Two lift chains, 30 mm apart, end in M12 bolts that pass down through a shelf on a robot's carriage and stand 21 mm out below it; each needs a part that pulls its bolt down to tension the chain, with 10 mm of take-up. The fitter can only reach in from the front below the carriage, whose lower shelf ends 301 mm under the upper shelf's underside, and the fixed stop plate is 50 mm lower still when the carriage rests on its buffers. The column's wall lies 18 mm behind each bolt's axis. The lower shelf has one notch for both parts, open toward the column, 70 mm wide and reaching 16.7 mm in front of the bolts' axes. A chain normally pulls 0.9 kN, or 1.8 kN if it carries the arm alone; 240 are needed a year.

An ordinary nut would sit out of reach between the shelves, so I make the nut itself long enough to come out below. It is 321 mm of bright hexagon bar, 19 mm across flats, and ends 20 mm under the lower shelf. There a spanner finds it, and 30 mm remain to the stop plate with the carriage on its buffers.

Hexagon bar needs no flats milled. It is sawn, tapped M12 at the head and zinc plated. The thread is 45 mm deep: 21 mm are engaged at the start, which is ample for 1.8 kN, and 24 mm are left, more than the take-up needs. The corners turn in a 22 mm circle, so the two nuts clear each other by 8 mm, the column by 7 and the notch's front edge by 5.7. C45 keeps the corners from rounding under the spanner.

The model, in CadQuery:

```python
"""Draw nut. Bears under the upper shelf and draws a chain's anchor down. Its end stands out under the carriage, where a spanner reaches it from the front, also on the buffers."""

import math

import cadquery as cq

carriage_h = 316
shelf_t = 15
draw_af = 19
draw_out = 20
draw_tap_l = 45
draw_l = carriage_h - shelf_t + draw_out

result = (
    cq.Workplane("XY")
    .polygon(6, draw_af / math.cos(math.pi / 6))
    .extrude(-draw_l)
    .faces(">Z")
    .workplane()
    .hole(12, draw_tap_l)
)
```
